Under a gantry's bridge, two carriages run along the front and back of a beam, right above the operator's work. A cover has to keep hands out of them from below and catch grease from their rails. The beam is 120 mm square and 720 mm long, between uprights that are 210 mm deep. From the beam's centre, the carriages reach 57.5 mm down and 98 mm out to each side. Their arms pass outward above a level 44.5 mm below the centre. M3 threads in the beam's underside lie at 330 and 110 mm to each side of its middle, 56 mm in front of and behind the centre line. It may be knocked by hand, and carries nothing. 200 a year.

The cover is a wide, shallow tray that hangs on the beam's underside. I laser cut it from 1.5 mm DC01 and fold it, then powder coat it. Two folds are all it needs.

It is 210 mm wide, flush with the uprights, so it reaches 45 mm past each face of the beam. The carriages run 2.5 mm above its floor, and its lips stand 5.5 mm outside them.

The lips are 15.5 mm high. They stiffen the free edges and keep grease in. They end 46 mm below the beam's centre, which leaves 1.5 mm under the carriages' arms. Any higher and the arms would soon touch.

The length is 719.4 mm, so there is 0.3 mm at each upright for the coat and for fitting. Eight M3 screws hold it, and it comes down without touching rails or carriages. Its long edges are broken by brushing, since people reach under it.

CAD program (CadQuery, mm):

```python
"""Lower bridge cover, drawn upside down: the origin is the beam's centre, and +z points down in the machine."""

import cadquery as cq

CLEAR = {3: 3.4}
EDGE_BREAK = 0.25
THIN = 1.5
BEAM_X = 360
BEAM_HALF = 60
BRIDGE_Y = 105
SLOT_TOP = 46

top = BEAM_HALF + THIN
length = 2 * (BEAM_X - 0.3)

# A strip of sheet, with an inside radius of its thickness at each fold
inner = (
    cq.Workplane("XY", origin=(0, 0, SLOT_TOP))
    .box(length, 2 * (BRIDGE_Y - THIN), BEAM_HALF - SLOT_TOP, centered=(True, True, False))
    .edges("|X and >Z")
    .fillet(THIN)
)
cover = (
    cq.Workplane("XY", origin=(0, 0, SLOT_TOP))
    .box(length, 2 * BRIDGE_Y, top - SLOT_TOP, centered=(True, True, False))
    .edges("|X and >Z")
    .fillet(2 * THIN)
    .cut(inner)
)

cover = (
    cover.faces(">Z")
    .workplane(origin=(0, 0, top))
    .rarray(220, 2 * 56, 4, 2)
    .hole(CLEAR[3])
)

# Breaks the cut edges of the outline on both faces
cover = (
    cover.faces("<X or >X or <Z")
    .edges()
    .filter(lambda edge: abs(edge.Length() - THIN) > 0.001)
    .chamfer(EDGE_BREAK)
)

result = cover
```
